The thumb of our toy grabber turns on an M3 bolt through a 4 mm plywood bracket. It runs beside the bracket, with its middle 2.85 mm off the near face, on a collar whose 8 mm flange the bolt draws tight against that face. With the hand blocked open, that bolt sees about 330 N by estimate, which is too much for the bracket alone. Design a piece that goes on the bracket's far face and shares the load.

Coordinates are from the nose of the spine above, x rearward, z up from its top face. The bolt is at (-13, -6.5). It has 11 mm of shank beyond the bracket's far face, for your piece, a 0.5 mm washer 7 mm across and a 4 mm lock nut. The spine's underside is at z = -4, from x = 4 rearward.

The thumb link moves in the same layer. Its eye, of 5 mm radius, turns about (-14.5, -16.5). Its arm points forward, with its upper edge 5 mm from the centre line, and rises to 19° above level.

500 a year, indoors, with no tooling.

The bolt needs more wood to bear on. A second 4 mm layer doubles it, and the mean pressure falls from 330 / (3 × 4) = 28 MPa to 14 MPa. The peak is higher, because the thumb pulls a = 2.85 mm off the near face and tilts the bolt. Birch plywood yields under a bolt at about f = 70 MPa. If the bolt stays straight, wood of thickness t then holds f × 3 × (√((2a + t)² + t²) − (2a + t)): 166 N for the bracket alone, and 455 N for both layers. So at 330 N the wood needs the second layer, and holds with it as long as the bolt stays straight. The bolt alone would not: it is bent with 330 × (2.85 + 330 / (2 × 70 × 3)) = 1,200 N mm, and an ordinary M3 bolt, of class 4.8, gives way at about 900. The collar's flange must take the other 300 N mm. It presses about 2 mm off its middle, so that needs 150 N of pull in the bolt, or 7 MPa on half the flange, about what birch bears across its face. Little is left over, so the nut must be kept tight. Birch plywood matches the bracket and glues to it over the whole face. A laser cuts the outline and the 3.1 mm bolt hole at once.

Washer and nut take 4.5 mm of the 11 mm of shank, so a 4 mm layer leaves 2.5 mm of thread showing.

The thumb link limits the shape. Round the bolt I keep a radius of only 4.5 mm. That still carries the 7 mm washer and leaves about 0.5 mm to the link's arm at its highest.

From there the piece runs back to x = 18, with its top edge against the spine's underside. The long tail gives the glue more area and lets the piece push up on the spine as well as on the bracket.

The part in build123d (millimetres):

```python
"""Bracket doubler, drawn flat: x runs rearward and y up from the nose of the spine's top face, z through the sheet."""

import math
from build123d import *

SHEET = 4  # birch plywood, picked at 3.8 to 4.1
BOLT_HOLE_D = 3.1  # close on an M3 bolt
THUMB_PIVOT = Vector(-13, -6.5)
DOUBLER_LENGTH = 18  # under the spine
DOUBLER_RIM = [
    (THUMB_PIVOT, 4.5, 0),  # clears the thumb link's eye
    ((DOUBLER_LENGTH - 2, -6.5), 2, 0),
    ((DOUBLER_LENGTH, -SHEET), 0, 0),  # lies against the spine
    ((0, -SHEET), 0, 0),
]


def turned(point, angle):
    return point.rotate(Axis.Z, angle)


def heading(vector):
    return math.degrees(math.atan2(vector.Y, vector.X))


def meet(a, radius_a, b, radius_b, side):
    """Where two circles cross: left of the line from a to b (side 1), or right of it (-1)."""
    span = (b - a).length
    angle = math.degrees(math.acos((radius_a**2 + span**2 - radius_b**2) / (2 * radius_a * span)))
    return a + turned(Vector(radius_a, 0), heading(b - a) + side * angle)


def tangent_points(corner, following):
    """The two ends of the edge that leaves one round corner and runs into the next."""
    a, radius_a, sweep = Vector(corner[0]), corner[1], corner[2]
    b, radius_b = Vector(following[0]), following[1]
    if sweep:
        centre = meet(a, abs(sweep - radius_a), b, abs(sweep - radius_b), math.copysign(1, sweep))
        return a + (a - centre) * radius_a / (sweep - radius_a), b + (b - centre) * radius_b / (sweep - radius_b)
    outward = turned((b - a).normalized(), -math.degrees(math.acos((radius_a - radius_b) / (b - a).length)))
    return a + outward * radius_a, b + outward * radius_b


def outline(rim):
    """A sketch of tangent lines and arcs."""
    with BuildSketch() as sketch:
        with BuildLine():
            edges = []
            for corner, following in zip(rim, rim[1:] + rim[:1]):
                start, end = tangent_points(corner, following)
                edges.append(RadiusArc(start, end, -corner[2]) if corner[2] else Line(start, end))
            for corner, before, after in zip(rim, edges[-1:] + edges, edges):
                if corner[1]:
                    TangentArc(before @ 1, after @ 0, tangent=before % 1)
        make_face()
    return sketch.sketch


# Glued on the bracket's far face, it doubles the wood round the thumb's pivot screw
with BuildPart() as doubler:
    extrude(outline(DOUBLER_RIM), SHEET)
    with Locations(THUMB_PIVOT):
        Hole(BOLT_HOLE_D / 2)

result = doubler.part
```
